A finger turns this knob to tip a condenser's top lens out of the light. It is bonded into the lens arm's 5.6 mm square hole, which has 1.5 mm corner radii and is 2.4 mm deep, and it turns on a fixed pivot screw; distances run outward from the arm's face. The screw is 3.96 mm thick up to 0.1 mm, widens in a 60° cone to 5.96 mm at 1.9 mm, and runs on at that size to 12.3 mm, while springs press the knob outward onto the cone with 37 N. Friction takes 31 N mm and the finger should give less than 5 N, with 50 N as an abuse load. The condenser's body ends 5.9 mm out and rises to 10 mm below the pivot. Two thousand are made each year.

The cone must centre the knob, so cone seat and bore are cut in the same set-up. I mill it from aluminium 6061-T6 in two set-ups and anodise it.

The square is 5.56 mm, a slip fit with room for the bond, and 2.3 mm long, so it stays just inside the arm and the springs press on the arm alone. Next to it a 7.6 mm round shoulder bears on the arm. The 6 mm bore comes in from the outer end and closes in a 60° seat to 4.1 mm, which clears the screw's shank.

The tab reaches 10.3 mm from the pivot. A finger 9.3 mm out needs 31/9.3 = 3.3 N. It is 4 mm wide and 2.5 mm thick, and 50 N bends it to about 39 MPa at the hub. It sits at the outer end, 4 mm clear of the body, where a fingertip can get behind it. Fillets blend tab and hub.

CAD program (FreeCAD, mm):

```python
"""Knob. z runs outward from the square's inner end, so the arm's face lies at z = 2.3; the tab points along +x, which is down while the lens is in.
ARM_X, KNOB_X, KNOB_END and SEAT_X are distances from the condenser's optical axis."""

import math

import FreeCAD as App
import Part
from FreeCAD import Vector

EDGE = 0.3  # broken edges and lead-ins
ARM_X = 21.7
KNOB_D, KNOB_END, HUB_D, TAB_T, TAB_L, TAB_W, TAB_FILLET = 7.6, 34, 8.2, 2.5, 10.3, 4, 3.2
SQUARE, SQUARE_R, SQUARE_PLAY, SQUARE_L, ARM_SPOT = 5.6, 1.5, 0.04, 2.3, 0.1  # a bonded slip fit
KNOB_BORE, KNOB_CLEAR, SEAT_X, SEAT_ANGLE = 6, 4.1, 23.5, 60  # the springs centre the knob on the pivot's greased cone
KNOB_X = ARM_X - ARM_SPOT - SQUARE_L
KNOB_L = KNOB_END - KNOB_X
UP = Vector(0, 0, 1)

# square
side = SQUARE - SQUARE_PLAY
square = Part.makeBox(side, side, SQUARE_L, Vector(-side / 2, -side / 2, 0))
corners = [e for e in square.Edges if e.BoundBox.ZLength > SQUARE_L / 2]
square = square.makeFillet(SQUARE_R - SQUARE_PLAY / 2, corners)
square = square.makeChamfer(EDGE / 2, [e for e in square.Edges if e.BoundBox.ZMax < 0.01])

# shaft, up to the underside of the tab
tab_z = KNOB_L - TAB_T
shaft = Part.makeCylinder(KNOB_D / 2, tab_z - SQUARE_L, Vector(0, 0, SQUARE_L))

# hub and tab, with the fillets drawn into the profile
half = TAB_W / 2
end_r = 2 * EDGE
end_x = TAB_L - end_r
fillet_y = half + TAB_FILLET
fillet_x = math.sqrt((HUB_D / 2 + TAB_FILLET) ** 2 - fillet_y ** 2)
angle = math.degrees(math.atan2(fillet_y, fillet_x))
profile = Part.Wire([
    Part.makeCircle(HUB_D / 2, Vector(0, 0, tab_z), UP, angle, 360 - angle),
    Part.makeCircle(TAB_FILLET, Vector(fillet_x, -fillet_y, tab_z), UP, 90, 180 - angle),
    Part.makeLine(Vector(fillet_x, -half, tab_z), Vector(end_x, -half, tab_z)),
    Part.makeCircle(end_r, Vector(end_x, -half + end_r, tab_z), UP, 270, 360),
    Part.makeLine(Vector(TAB_L, -half + end_r, tab_z), Vector(TAB_L, half - end_r, tab_z)),
    Part.makeCircle(end_r, Vector(end_x, half - end_r, tab_z), UP, 0, 90),
    Part.makeLine(Vector(end_x, half, tab_z), Vector(fillet_x, half, tab_z)),
    Part.makeCircle(TAB_FILLET, Vector(fillet_x, fillet_y, tab_z), UP, 180 + angle, 270),
])
tab = Part.Face(profile).extrude(Vector(0, 0, TAB_T))
tab = tab.makeChamfer(EDGE, [e for e in tab.Edges if e.BoundBox.ZMin > KNOB_L - 0.01])

knob = square.multiFuse([shaft, tab]).removeSplitter()

# bore, conical seat and clearance hole
seat_z = SEAT_X - KNOB_X
seat_h = (KNOB_BORE - KNOB_CLEAR) / 2 / math.tan(math.radians(SEAT_ANGLE / 2))
bore = Part.makeCylinder(KNOB_BORE / 2, KNOB_END - SEAT_X, Vector(0, 0, seat_z))
seat = Part.makeCone(KNOB_CLEAR / 2, KNOB_BORE / 2, seat_h, Vector(0, 0, seat_z - seat_h))
clear = Part.makeCylinder(KNOB_CLEAR / 2, seat_z - seat_h)
knob = knob.cut(bore).cut(seat).cut(clear).removeSplitter()

result = knob
Part.show(result)
```
